A thumb lever sets a mixer's speed and, pressed down at off, ejects the tools. Datum: pivot centre, in the lever's middle plane.

- Carrier: pivot pin 5.8 mm, flat face 1 mm behind the plane, held by a 7 mm washer. It fills a 76 degree sector, whose edges should end the lever's 60 degree travel.
- Handle slot: 8.6 wide, radius 15.8, but in front straight up from the pivot's height, as room for the tab; handle top 9.5 above the pivot.
- Wiper: 0.2 mm strip with 1.7 mm holes at 7.3 and 10.6 mm radius, lying 2 mm in front of the plane on an arm that points 36 degrees forward of straight down at off. A 1.4 mm live lead joins it.
- Detent: 3 mm ball and 2.8 mm spring, 9 long, 4.7 in front of the plane, running on notches of 31.4 to 33 mm radius.
- Interlock: a fixed rib 9.2 in front of the plane, starting 2.2 mm behind the pivot's plumb line, top at 15.9 mm radius. Pressing must clear it at off and land on it from 10 degrees on.

Thumb force 60 N; greasy hands; 120 V. 300,000 a year.

The thumb touches this part while live metal sits on it, so it is flame-retardant PBT-GF30, injection moulded.

A drum 31 mm across and 8 mm thick fills the handle's slot at every setting and keeps fingers out. It is hollow, with a 2 mm web, and its open side has a stepped seat for a welded cap. The rim is missing over 136 degrees round the arm; its two ends stop on the carrier's edges, 60 degrees apart.

The tab reaches 23.5 mm radius, well above the handle. The arm is 5.8 mm wide and holds a 3.1 mm radial pocket for spring and ball. Two pegs are heat-staked over the wiper, and the live lead passes through an eye, so the joint does not flex.

A lug 3 x 4 mm hangs straight down at off and passes the rib by 0.7 mm. One click on, it overlaps the rib by more than 1.5 mm. Pressed with 60 N, 5.2 mm out from the web, it sees 39 MPa there. At full speed the rib's round top meets it on a slope of some 53 degrees: the push grows to 60 / cos 53 = 100 N and, slightly askew, bends it to about 75 MPa. Glass-filled PBT, good for some 120 MPa, bears both.

The part in OpenSCAD (millimetres):

```openscad
// Speed lever. Its arm points to -y.

$fn = 96;

DRAFT = 1;
LEVER_R = 15.5;
LEVER_W = 8;
TAB_R = 23.5;
TAB_LEAN = 8;
OFF = -36;  // angle of the wiper's arm from plumb
STEP = 10;
SPEEDS = 6;
SECTOR_MARGIN = 8;
BOARD_FACE = -1;
PIVOT_D = 5.8;
CAP_R = 14.3;
CAP_T = 1.4;
// the cap's shear joint: depth of the mouth that centres it, and the step that melts as it is welded in
CAP_LEAD_IN = 0.5;
CAP_SHEAR = 0.2;
LOCK_R = 13.5;
LOCK_LUG = [3, 4];
LOCK_Y = -9.2;
ARM_R = 31.2;
BALL = 3;
BALL_Z = 4.7;
POCKET_R = 21.2;
WIPER_T = 0.2;
WIPER_PEGS = [7.3, 10.6];
WIRE_EYE = [10.3, 5];  // along the arm, and to its -x side

staked = true;

side = LEVER_W / 2;
edge = SPEEDS * STEP + SECTOR_MARGIN;
eps = 0.01;

function on_arm(r, angle) = [r * sin(angle), -r * cos(angle)];

// A drafted pin, d across on z = 0; it hangs down if h is negative.
module peg(d, h, draft = DRAFT) {
    mirror([0, 0, h < 0 ? 1 : 0])
        cylinder(h = abs(h), r1 = d / 2, r2 = d / 2 - abs(h) * tan(draft));
}

// A convex outline, extruded from z = 0 and narrowing upwards.
module tapered(h, taper = 0.6) {
    hull() {
        linear_extrude(eps) children();
        translate([0, 0, h])
            mirror([0, 0, 1])
                linear_extrude(eps)
                    offset(delta = -h * tan(taper)) children();
    }
}

// The arm's outline, from y out to its round end.
module arm_outline(y) {
    x = 5.8 / 2;
    half = asin(x / ARM_R);
    polygon(concat(
        [[-x, y]],
        [for (i = [-4:4]) on_arm(ARM_R, half * i / 4)],
        [[x, y]]
    ));
}

module sector() {
    // the drum's ends stop on the carrier's edges
    spread = LEVER_W * tan(0.6) / sin(edge);
    translate([0, spread, side - 2 - LEVER_W])
        tapered(LEVER_W)
            polygon(concat([[0, 0]], [for (a = [-edge:4:edge]) on_arm(30, a)]));
}

module drum() {
    $fn = 192;
    difference() {
        translate([0, 0, side]) peg(2 * LEVER_R, -LEVER_W, 0.6);
        translate([0, 0, -side]) peg(2 * LEVER_R - 3.8, LEVER_W - 2, 0.6);
        translate([0, 0, -side - eps]) cylinder(h = CAP_LEAD_IN + eps, r = CAP_R);
        translate([0, 0, -side]) cylinder(h = CAP_T, r = CAP_R - CAP_SHEAR);
        sector();
    }
}

module tab_outline() {
    foot = [[-2.3, LEVER_R - 0.5], [2.3, LEVER_R - 0.5]];
    // only the outer corners are round
    hull() {
        offset(r = 1.8) offset(delta = -1.8)
            polygon(concat(foot, [[2, TAB_R], [-2, TAB_R]]));
        polygon(concat(foot, [[0, TAB_R]]));
    }
}

module wiper_pegs() {
    for (r = WIPER_PEGS) translate([0, -r, 0]) {
        pin = WIPER_T + (staked ? eps : 2);
        translate([0, 0, 2 - pin]) cylinder(h = pin + eps, r = 0.8);
        if (staked)
            translate([0, 0, 2 - WIPER_T - 0.65]) cylinder(h = 0.65, r = 1.4);
    }
}

module lever() {
    difference() {
        union() {
            drum();

            // arm
            translate([0, 0, side - 2]) linear_extrude(2) arm_outline(0);

            // detent housing
            translate([0, 0, side])
                tapered(BALL_Z + 2.7 - side) arm_outline(1.4 - POCKET_R);

            // tab
            translate([0, 0, side])
                rotate([0, 0, -TAB_LEAN - OFF])
                    mirror([0, 0, 1])
                        tapered(LEVER_W) tab_outline();

            // hub and lock lug
            translate([0, 0, 2]) peg(10.4, BOARD_FACE - 2);
            rotate([0, 0, -OFF])
                translate([0, -LOCK_R, side])
                    tapered(1.1 - LOCK_Y - side) square(LOCK_LUG, center = true);

            // heat-staked over the wiper
            wiper_pegs();
        }

        // ball's pocket
        translate([0, -POCKET_R, BALL_Z])
            rotate([90, 0, 0])
                peg(BALL + 0.1, 12, -0.6);

        // pivot
        translate([0, 0, side + eps]) peg(7.5, -3 - eps);
        cylinder(h = 10, r = PIVOT_D / 2 + 0.1, center = true);

        // eye that keeps the flexing off the live wire's joint
        translate([-WIRE_EYE[1], -WIRE_EYE[0], 2])
            cylinder(h = 6, r = 0.75, center = true);
    }
}

lever();
```
